- Front cross member of a garden robot's frame; it is the first thing to touch a wall or a shrub.
- Datum: the middle of its rear face.
- Two struts arrive at 45 degrees. Their cut ends lie flat on the rear face, from 114 to 142 mm either side of the middle and 20 mm high.
- Each strut has an M5 thread square to that face, 136 mm from the middle.
- A deck sheet lies on top and is held by M4 screws 58 mm either side of the middle.
- Load: 155 N pushed against the middle when both wheels drive at their peak.
- Nothing may stand out in front. Wet grass.
- Quantity: 2 a year.

A length of slotted 20 x 20 profile gives the struts their 20 mm face, and the deck a slot for its nuts without a drilled thread. Sawn to 284 mm, it ends flush with the struts' cut faces.

Pushed in the middle between screws 272 mm apart, it sees 155 x 272 / 4 = 10.5 N m. With about 7300 mm⁴ that is 14 MPa, far below what 6063-T6 bears.

The two M5 screws pass through from the front. Their heads sit in 10.5 mm seats, milled 6.1 mm deep down to the profile's core. There they press on solid metal instead of the slot's thin lips, and stay behind the front face. The holes are only 6 mm from the ends, which leaves 0.75 mm beside each seat. That wall carries nothing.

CAD program (CadQuery, mm):

```python
"""Bumper. Drawn along z from one end, on the profile's axis; -x is the front, and the middle of the rear face lies at (10, 0, 142)."""

import cadquery as cq

RAIL, RAIL_CORE = 20, 4.2  # slotted profile 20 x 20, slot 6, core for M5
RAIL_SIDE = [(9.2, 10), (3.1, 10), (3.1, 8.2), (5.5, 8.2), (5.5, 6.6), (2.8, 3.9)]  # half of one face
HALF, MITRE_SHIFT = RAIL / 2, 8  # a screw in a mitre sits off the middle
CORE_FACE, HEAD_SEAT_D = RAIL_SIDE[-1][1], 10.5  # a joint screw's head is sunk past the slot's lips, and bears on the core
BUMPER_HALF, CORNER_Y = 142, 128
CORNER_BOLT_Y = CORNER_Y + MITRE_SHIFT
CLEAR = {5: 5.5}


def both(half, middle=0):
    return middle - half, middle + half


def rail_section():
    face = RAIL_SIDE + [(-u, v) for u, v in reversed(RAIL_SIDE)]
    return [p for turned in (lambda u, v: (u, v), lambda u, v: (-v, u), lambda u, v: (-u, -v), lambda u, v: (v, -u)) for p in (turned(*q) for q in face)]


bolts = [(0, z) for z in both(CORNER_BOLT_Y, BUMPER_HALF)]

piece = (
    cq.Workplane("XY")
    .polyline(rail_section()).close()
    .circle(RAIL_CORE / 2)
    .extrude(2 * BUMPER_HALF)
)

# Cross holes pass M5, with a sunk head at the front.
clearance = cq.Workplane("YZ", origin=(-HALF, 0, 0)).pushPoints(bolts).circle(CLEAR[5] / 2).extrude(RAIL)
seats = cq.Workplane("YZ", origin=(-CORE_FACE, 0, 0)).pushPoints(bolts).circle(HEAD_SEAT_D / 2).extrude(-HALF)

result = piece.cut(clearance).cut(seats)
```
